- Lets the pilot see a status lamp inside the body of a spraying drone, from behind.
- It closes an opening in a flat, nearly upright wall 2 mm thick. Datum: middle of the opening's lower edge.
- The opening is 20 mm tall, 16.7 mm wide at the bottom and 25.1 mm at the top, with 1.5 mm corners.
- A ledge juts out 3 mm from the wall, 9 mm above the opening's top edge.
- Nothing may stand proud on the inside of the wall.
- No load beyond washing and handling; it must keep out spray and rain.
- 4,000 a year.

A lamp has to show through and water has to stay out, so this is a clear polycarbonate moulding bonded to the outside of the wall.

The flange is 1.5 mm thick and overlaps the opening by 2 mm all round, which gives the adhesive a continuous land. It ends 7 mm below the ledge. Its edges slope by 10°, which also frees it from the mould, and its corners are rounded to 3 mm.

Behind the flange a 1.5 mm plug enters the opening with 0.3 mm of clearance on every side. It centres the window while the adhesive sets, and it stops 0.5 mm short of the wall's inner face. The tapered outline also means that the window can't be fitted upside down.

The part in build123d (millimetres):

```python
"""Tail window. For the controller's status lamp."""

from build123d import *

WINDOW = [(-10, -2), (10, -2), (15, 22), (-15, 22)]


def inset(points, by):
    """An anticlockwise polygon with every side moved inward."""
    moved = []
    for a, b, c in zip(points[-1:] + points[:-1], points, points[1:] + points[:1]):
        n, m = (Vector(p[1] - q[1], q[0] - p[0]).normalized() for p, q in ((a, b), (b, c)))
        corner = Vector(b) + (n + m) * (by / (1 + n.dot(m)))
        moved.append((corner.X, corner.Y))
    return moved


def outline(points, radius=0):
    """A polygon sketch, with rounded corners if a radius is given."""
    area = sum(a[0] * b[1] - b[0] * a[1] for a, b in zip(points, points[1:] + points[:1]))
    face = Face(Wire.make_polygon(points if area > 0 else points[::-1]))
    return face.fillet_2d(radius, face.vertices()) if radius else face


with BuildPart() as window:
    extrude(outline(WINDOW, 3), amount=1.5, taper=10)
    extrude(outline(inset(WINDOW, 2.3), 1.5), amount=-1.5)

result = window.part
```
